Design the rear end shield of a servo motor, which carries the small bearing and the encoder. Stations run rearward from the housing tube's end face. The tube is 77.5 mm round outside, with four flat bands 48 mm wide and 78 mm across, and has a 72 mm bore; four M4 screws pass at ±34.5, ±20 mm. The bearing, 35 mm across and 11 wide, starts at -5 mm, must slide, and has a spring behind it that needs 2 mm; it brings 128 N across. A 10 mm shaft passes through. A cover with a 47 mm bore seats at 4.5 mm, held by four M3 screws at 29.5 mm radius on the diagonals. The encoder's coupling lands at 10 mm, on two M2 screws at 20 mm radius, 135° and 315°. An M3 earth lug, 2.9 mm high with its screw, sits inside at 27 mm radius, 112°, and needs about 3 mm of air to the winding at -7.5 mm. Both joints take 1.5 mm O-rings. Yearly need: 3,000.

Bosses and a hub on a thin web suit die-cast A380; the two spigots and the bearing seat are turned.

The seat is 13 mm deep, 11 for the bearing and 2 for the spring, and 0.01 mm over size so that the bearing can slide. It reaches from -5 to 8 mm, which leaves a 2 mm floor under the encoder's landing face. The hub is 42 mm across, 3.5 mm of wall, and stands on a 3.5 mm web.

Every M3 and M2 thread is blind: an open M3 one would let dirt past the O-rings, and an open M2 one would let the motor's own dust through to the encoder. The cover screws get bosses on the inside for their 6 mm of thread.

The earth lug's seat is spot-faced bare metal at -1.7 mm. The top of its screw then lies near -4.6 mm, about 3 mm from the winding. The screw is 5 mm long and passes 1.2 mm of lug and washer, so it reaches 3.8 mm into the shield, and its thread is 4.2 mm long. Its tapping hole stops 1.2 mm short of the cover's face. An ordinary drill's point takes 0.75 mm of that and leaves 0.45 mm of metal; with 4.6 mm of thread it would leave only 0.05 mm.

The part in CadQuery (millimetres):

```python
"""Rear shield."""

import math
import cadquery as cq

DRAFT, CORE_DRAFT, CAST_STOCK, CAST_R, LEAD_IN = 1, 3, 0.6, 0.8, 0.5
TAP_DRILL = {2: 1.6, 2.5: 2.05, 3: 2.5, 4: 3.3, 5: 4.2, 6: 5}
CLEAR = {2: 2.4, 2.5: 2.9, 3: 3.4, 4: 4.5, 6: 6.6}
GROOVE_W = 2
GROOVE_DEPTH = 1.15
SPIGOT_PLAY = 0.03
FLANGE = 80
FRAME_Y = 11
FRAME_L = 77
FRAME_W = 78
BAND_W = 48
WAIST_D = 77.5
WAIST_R = 3
TIE_X = 34.5
TIE_Z = 20
STATOR_D = 72
SPIGOT_L = 4.5
SPIGOT_WALL = 3.2
REAR_Y = FRAME_Y + FRAME_L
REAR_BEARING = (15, 35, 11, 21.4)
REAR_BEARING_Y = 83
WAVE_GAP = 2
REAR_T, REAR_CORNER_R = 4.5, 3.5
REAR_WEB, REAR_HUB_D, REAR_HOLE_D, COVER_SEAT_D, COVER_SPIGOT_L = 3.5, 42, 11, 47, 5.5
EARTH_R = 27
EARTH_ANGLE = 112
EARTH_SEAT = -1.7
EARTH_SPOT_D = 8
BOSS_D = 7.5
COVER_SCREW_R = 29.5
WING_R = 20
WING_ANGLES = (135, 315)


def polar(r, angle):
    return r * math.cos(math.radians(angle)), r * math.sin(math.radians(angle))


DIAGONALS = (45, 135, 225, 315)
COVER_HOLES = [polar(COVER_SCREW_R, a) for a in DIAGONALS]
TIE_HOLES = [(i * TIE_X, j * TIE_Z) for i, j in ((1, 1), (-1, 1), (-1, -1), (1, -1))]
WING_HOLES = [polar(WING_R, a) for a in WING_ANGLES]
EARTH_HOLE = polar(EARTH_R, EARTH_ANGLE)


def turned(points):
    """A turned body from (radius, z) points; a third number rounds that corner."""
    section = cq.Sketch().polygon([p[:2] for p in (*points, points[0])])
    for r, z, corner in (p for p in points if len(p) == 3):
        section = section.vertices(cq.selectors.NearestToPointSelector((r, z, 0))).fillet(corner).reset()
    return cq.Workplane("XZ").placeSketch(section).revolve(360, (0, 0, 0), (0, 1, 0))


def cylinders(d, places, z, length):
    return cq.Workplane("XY", origin=(0, 0, z)).pushPoints(places).circle(d / 2).extrude(length)


def bosses(d, places, z, length):
    """Cast bosses that hang down from z and narrow by the core's draft."""
    tip = d / 2 - length * math.tan(math.radians(CORE_DRAFT))
    cone = cq.Solid.makeCone(d / 2, tip, length, cq.Vector(0, 0, z), cq.Vector(0, 0, -1))
    return cq.Workplane("XY").pushPoints(places).eachpoint(lambda loc: cone.moved(loc), True)


def cross_outline(width, corner):
    """Four raised bands round a waist: the outline that frame and shields share."""
    return (
        cq.Sketch()
        .rect(width, BAND_W)
        .rect(BAND_W, width)
        .circle(WAIST_D / 2)
        .clean()
        .reset()
        .vertices("not (>X or <X or >Y or <Y)")
        .fillet(WAIST_R)
        .reset()
        .vertices(">X or <X or >Y or <Y")
        .fillet(corner)
        .reset()
    )


def spigot_points(seat_d, root, tip):
    """A spigot with its O-ring groove and lead-in, from the shoulder at z = root to its end at z = tip."""
    r, way = (seat_d - SPIGOT_PLAY) / 2, math.copysign(1, tip - root)
    floor, middle = seat_d / 2 - GROOVE_DEPTH, (root + tip) / 2
    a, b = middle - way * GROOVE_W / 2, middle + way * GROOVE_W / 2
    return [(r, root), (r, a), (floor, a), (floor, b), (r, b), (r, tip - way * LEAD_IN), (r - LEAD_IN, tip)]


REAR_FLOOR = REAR_BEARING_Y + REAR_BEARING[2] + WAVE_GAP - REAR_Y
REAR_END = REAR_T + COVER_SPIGOT_L
REAR_HUB_END = REAR_BEARING_Y - REAR_Y


def rear_casting():
    s, web, lean = CAST_STOCK, REAR_T - REAR_WEB, 0.3
    seat, inner, hub, bore, boss = STATOR_D / 2 + s, STATOR_D / 2 - SPIGOT_WALL, REAR_HUB_D / 2, REAR_BEARING[1] / 2 - s / 2, COVER_SEAT_D / 2 + s
    plate = (
        cq.Workplane("XY", origin=(0, 0, -s))
        .placeSketch(cross_outline(FRAME_W, REAR_CORNER_R))
        .extrude(REAR_T + 2 * s, taper=DRAFT)
    )
    body = turned([(0, REAR_HUB_END - s), (hub, REAR_HUB_END - s), (hub, -SPIGOT_L - s), (seat - 0.2, -SPIGOT_L - s), (seat, -s, CAST_R), (seat + 1, -s),
                   (seat + 1, REAR_T + s), (boss, REAR_T + s, CAST_R), (boss - 0.2, REAR_END + s), (0, REAR_END + s)])
    pocket = turned([(hub, REAR_HUB_END - s), (inner + lean, REAR_HUB_END - s), (inner, web, CAST_R), (hub + lean, web, CAST_R)])
    core = turned([(0, REAR_HUB_END - s), (bore, REAR_HUB_END - s), (bore - 0.5, REAR_FLOOR - s, CAST_R), (REAR_HOLE_D / 2 - s / 2, REAR_FLOOR - s),
                   (REAR_HOLE_D / 2 - s, REAR_END + s), (0, REAR_END + s)])
    return (
        plate.union(body)
        .cut(pocket)
        .cut(core)
        .union(bosses(BOSS_D + 0.7, COVER_HOLES, web, web + SPIGOT_L + s))
        .union(bosses(BOSS_D, [EARTH_HOLE], web, web + s - EARTH_SEAT))
        .edges(cq.selectors.NearestToPointSelector((*EARTH_HOLE, web)))
        .fillet(CAST_R)
    )


REAR_SPIGOT = spigot_points(STATOR_D, 0, -SPIGOT_L)
REAR_SEAT = [(REAR_BEARING[1] / 2 + LEAD_IN, REAR_HUB_END), (REAR_BEARING[1] / 2 + 0.005, REAR_HUB_END + LEAD_IN), (REAR_BEARING[1] / 2 + 0.005, REAR_FLOOR)]
COVER_SPIGOT = spigot_points(COVER_SEAT_D, REAR_T, REAR_END)
M3_THREAD_L, M2_THREAD_L, DRILL_PAST, EARTH_THREAD_L, EARTH_DRILL_PAST = 6, 6, 1.2, 4.2, 0.8  # the earth hole leaves room for an ordinary drill's point

casting = rear_casting()
shield = casting.intersect(
    turned([(REAR_HOLE_D / 2, REAR_FLOOR), *REAR_SEAT[::-1], (REAR_HUB_D / 2 + 1, REAR_HUB_END), (REAR_HUB_D / 2 + 1, -SPIGOT_L), *REAR_SPIGOT[::-1], (FLANGE, 0),
            (FLANGE, REAR_T), *COVER_SPIGOT, (REAR_HOLE_D / 2, REAR_END)])
)
shield = shield.cut(cylinders(CLEAR[4], TIE_HOLES, 0, REAR_T))
shield = shield.cut(cylinders(EARTH_SPOT_D, [EARTH_HOLE], EARTH_SEAT, -SPIGOT_L))  # a bare seat for the earth lug
for d, holes, z, thread, past in ((3, COVER_HOLES, REAR_T, -M3_THREAD_L, -DRILL_PAST), (2, WING_HOLES, REAR_END, -M2_THREAD_L, -DRILL_PAST),
                                  (3, [EARTH_HOLE], EARTH_SEAT, EARTH_THREAD_L, EARTH_DRILL_PAST)):  # blind, so that no dirt gets through
    shield = shield.cut(cylinders(d, holes, z, thread))
    shield = shield.cut(cylinders(TAP_DRILL[d], holes, z, thread + past))

result = shield
```
